A fan has to stand upright on a cooler's base plate and blow into a row of fins. Please design what holds it there.

Take x from the fan's axis, y from its outlet face towards the fins, and z from the plate's top. The fan is 60 square and 25 deep, under 100 g, with its axis at z = 29.5. It stands in a recess in the plate, 0.5 deep, which ends at y = 0.5. M3 screws come through it on a 50 mm square and reach 3 mm past the outlet face; nobody can get a spanner behind them. The wheel is 56 mm across. The plate has M2 threads at x = ±34.5, y = 5. Fin fronts stand at y = 11.5, from x = -36 to 27, up to z = 59.

Air should reach the fins without spilling out at the sides or top, and the fan mustn't rock. Stay below z = 60 and within x = ±38. A pipe rises at x = 35 to 41, from y = 8 on. Yearly need: 30,000.

One folded sheet does both jobs, holding the fan and ducting its air. It is 5052-H32 aluminium, 1 mm thick, made in a progressive die with 1 mm inside bend radii and reliefs at the corners.

The face is 60 wide with a 58 mm round window, trimmed to 52 across the flats, which leaves a rim of 4 mm, or 3 mm at the bottom. One millimetre of sheet would hold only two turns of M3. The four holes are therefore drawn into collars and tapped, 2.1 mm long in all, for four turns.

Side flanges and a top lip run back 11.3 mm and close the space before the fins. They stop 0.2 mm short, so only two tabs at the top corners touch the fins, at y = 11.5. The tabs stop the fan from rocking back on its two feet, which take the M2 screws.

The fins at the far left, beyond x = -30, lie outside this duct. At the right they end at x = 27, but the flange's inner face is at x = 29. Below the tab a straight flange would leave a slit about 2 mm wide, some 3% of the duct's section, through which air would spill past the fins. The right flange's rear edge is therefore folded in to x = 26.5, which covers the slit and laps the outermost fin by 0.5 mm. This rear lip also stops 0.2 mm short of the fins, so the tabs alone still touch them. Of the slit, only 2 mm at the plate and a relief of 1.2 mm under the tab stay open, about 0.2% of the section.

CAD program (FreeCAD, mm):

```python
"""Bracket."""

import FreeCAD as App
import Part
from FreeCAD import Vector

RECESS_T = 0.5
FIN_FRONT = -10.5
FAN_W = 60
FAN_HOLES = 50
FAN_Y = -22
FAN_Z = FAN_W / 2 - RECESS_T
SHEET = 1
BRACKET_W, BRACKET_H, BRACKET_D, BRACKET_LOW = FAN_W, FAN_Z + FAN_W / 2, 11.3, 0.5
LIP_W, TAB_W, TAB_H, TAB_Y, RELIEF = 57.4, 6.5, 5.5, FIN_FRONT - FAN_Y, 1.2
REAR_LIP_X = 26.5  # the right flange is folded in to here, past the outermost fin at 27
FOOT_L, FOOT_W, FOOT_HOLE_X, FOOT_HOLE_Y = 7.5, 5.5, 34.5, 5
WINDOW_D, WINDOW_W = 58, 52
COLLAR_H = 1.1  # drawn and tapped for the fan's screws
BEND = 2 * SHEET
FAN_THREAD = 3
SMALL_HOLE = 2.4


def folded(thickness, start, corner, end):
    """Section of a sheet along its middle line, bent at an inside radius of one thickness."""
    leg1, leg2 = start - corner, end - corner
    u, v = Vector(leg1).normalize(), Vector(leg2).normalize()
    half, bend = thickness / 2, 1.5 * thickness
    towards_corner = (u + v).normalize() * -1

    def at(a, b):
        return corner + u * a + v * b

    def arc(a, radius, b):
        return Part.Arc(a, at(bend, bend) + towards_corner * radius, b).toShape()

    def line(a, b):
        return Part.LineSegment(a, b).toShape()

    wire = Part.Wire([
        line(at(leg1.Length, half), at(bend, half)),
        arc(at(bend, half), bend - half, at(half, bend)),
        line(at(half, bend), at(half, leg2.Length)),
        line(at(half, leg2.Length), at(-half, leg2.Length)),
        line(at(-half, leg2.Length), at(-half, bend)),
        arc(at(-half, bend), bend + half, at(bend, -half)),
        line(at(bend, -half), at(leg1.Length, -half)),
        line(at(leg1.Length, -half), at(leg1.Length, half)),
    ])
    return Part.Face(wire)


mid = SHEET / 2
side, lip, slit = BRACKET_W / 2 - mid, BRACKET_H - mid, TAB_Y - BEND - RELIEF / 2

# one half: face and side flange
bracket = folded(
    SHEET, Vector(0, mid, BEND), Vector(side, mid, BEND), Vector(side, BRACKET_D, BEND)
).extrude(Vector(0, 0, BRACKET_H - 2 * BEND))
flange_top = Part.makeBox(
    SHEET, BRACKET_D - BEND, BEND, Vector(side - mid, BEND, BRACKET_H - BEND)
)

# foot
foot = folded(
    SHEET,
    Vector(side, BEND, 2 * BEND),
    Vector(side, BEND, mid),
    Vector(BRACKET_W / 2 + FOOT_L, BEND, mid),
).extrude(Vector(0, FOOT_W, 0))
foot_hole = Part.makeCylinder(SMALL_HOLE / 2, SHEET, Vector(FOOT_HOLE_X, FOOT_HOLE_Y, 0))
bracket = bracket.fuse(flange_top).fuse(foot).cut(foot_hole)

# top lip
top_lip = folded(
    SHEET, Vector(0, mid, BRACKET_LOW), Vector(0, mid, lip), Vector(0, slit, lip)
).extrude(Vector(BRACKET_W / 2 - BEND, 0, 0))
lip_corner = Vector(0, BEND, lip - mid)
bracket = (
    bracket.fuse(top_lip)
    .fuse(Part.makeBox(LIP_W / 2, slit - BEND, SHEET, lip_corner))
    .fuse(Part.makeBox(LIP_W / 2 - TAB_W - RELIEF, BRACKET_D - BEND, SHEET, lip_corner))
)

# tab in front of the fins
tab = folded(
    SHEET,
    Vector(LIP_W / 2, slit, lip),
    Vector(LIP_W / 2, TAB_Y - mid, lip),
    Vector(LIP_W / 2, TAB_Y - mid, BRACKET_H - TAB_H),
).extrude(Vector(-TAB_W, 0, 0))
bracket = bracket.fuse(tab).removeSplitter()
bracket = bracket.fuse(bracket.mirror(Vector(0, 0, 0), Vector(1, 0, 0)))

# rear lip, on the right flange only: it covers the slit beside the fins and ends in a relief under the tab
under_tab = BRACKET_H - TAB_H
straight_edge = Part.makeBox(
    SHEET, BEND, under_tab - BEND, Vector(side - mid, BRACKET_D - BEND, BEND)
)
rear_lip = folded(
    SHEET,
    Vector(side, BRACKET_D - 2 * BEND, BEND),
    Vector(side, BRACKET_D - mid, BEND),
    Vector(REAR_LIP_X, BRACKET_D - mid, BEND),
).extrude(Vector(0, 0, under_tab - RELIEF - BEND))
bracket = bracket.cut(straight_edge).fuse(rear_lip)

depth = SHEET + COLLAR_H
back = Vector(0, 1, 0)
holes = [
    Vector(x, 0, FAN_Z + z)
    for x in (-FAN_HOLES / 2, FAN_HOLES / 2)
    for z in (-FAN_HOLES / 2, FAN_HOLES / 2)
]
collars = [Part.makeCylinder((FAN_THREAD + SHEET) / 2, depth, p, back) for p in holes]
threads = [Part.makeCylinder(FAN_THREAD / 2, depth, p, back) for p in holes]
window = Part.makeCylinder(WINDOW_D / 2, depth, Vector(0, 0, FAN_Z), back).common(
    Part.makeBox(WINDOW_W, depth, WINDOW_W, Vector(-WINDOW_W / 2, 0, FAN_Z - WINDOW_W / 2))
)

result = bracket.multiFuse(collars).cut(window)
for thread in threads:
    result = result.cut(thread)
result = result.removeSplitter()
Part.show(result)
```
